Needed: the right-hand wall of a control cabinet, 300 a year, joined to a bent front sheet and a floor-and-back sheet. In mm forward of the cabinet's back and above the hall's floor, the front sheet's outside runs through (0, 1165), (511, 1165), (756, 920), (756, 325), (656, 225) and (656, 160), with radii of 4 mm, but of 2 mm at (656, 225), where it bends the other way; the floor-and-back sheet's outside runs through (654, 160), (0, 160) and (0, 1163), with a radius of 4 mm. The wall also carries a 12 kg panel of devices on two battens, which fills 51 to 611 mm forward and 455 to 885 mm up, and a filter fan with a 150 mm square frame that clips into a 125 mm square hole in 2 mm sheet.

The fan's clips fix the thickness at 2 mm, and that is also enough for a 12 kg panel on a wall welded along its edges. The part stays flat, laser-cut from DC01, because the front and floor sheets already bring the bends. Its outline follows their outside, with 4 mm radii at the four bends of the front sheet, so the weld seam along that sheet has no steps to fill; at (656, 225), where the sheet has 2 mm, the wall stands only 0.2 mm proud. The back's lower corner, (0, 160), has a 4 mm radius too, since a square one would stand 1.7 mm past the bend of the floor-and-back sheet.

The only free choice is where the fan goes. The device panel takes the middle of the wall, so the hole goes above it, its centre 179 mm forward of the back and 1043 mm up. The fan's frame then clears the panel by 83 mm and the top edge by 47 mm. Powder coating follows welding.

The model, in CadQuery:

```python
"""Cabinet right side. y runs backward, with the cabinet's back at y = 1106; z is the height above the hall's floor, and the outer face is at x = 2.
Side 1 is this wall, and side -1 the left one, which has a hatch in place of the fan."""

import cadquery as cq

BASE_H = 120
DECK_T = 10
DECK_TOP = BASE_H + DECK_T
SHEET, SHEET_R = 2, 2
STATION_TOP = 1165
PEDESTAL_FRONT = 1106
PLINTH = 30
CABINET_FLOOR = DECK_TOP + PLINTH
CABINET_FRONT, CABINET_TOE, CABINET_CHIN, DESK_EDGE = 350, 450, 325, 920
DESK_RUN = STATION_TOP - DESK_EDGE
VENT_HOLE = 125
VENT_AT = (927, 1043)

CABINET_KNEE = CABINET_CHIN - CABINET_TOE + CABINET_FRONT
CABINET_LINE = [(PEDESTAL_FRONT, STATION_TOP), (CABINET_FRONT + DESK_RUN, STATION_TOP), (CABINET_FRONT, DESK_EDGE), (CABINET_FRONT, CABINET_CHIN), (CABINET_TOE, CABINET_KNEE),
                (CABINET_TOE, CABINET_FLOOR)]

vent = cq.Workplane("YZ").center(*VENT_AT).rect(VENT_HOLE, VENT_HOLE).extrude(SHEET)

result = (
    cq.Workplane("YZ")
    .polyline([*CABINET_LINE, (PEDESTAL_FRONT, CABINET_FLOOR)])
    .close()
    .extrude(SHEET)
    .edges("|X and (not >(0,1,1)) and (not <(0,1,1))")  # the front sheet's bends, and the floor-and-back sheet's
    .fillet(SHEET + SHEET_R)
    .cut(vent)
)
```
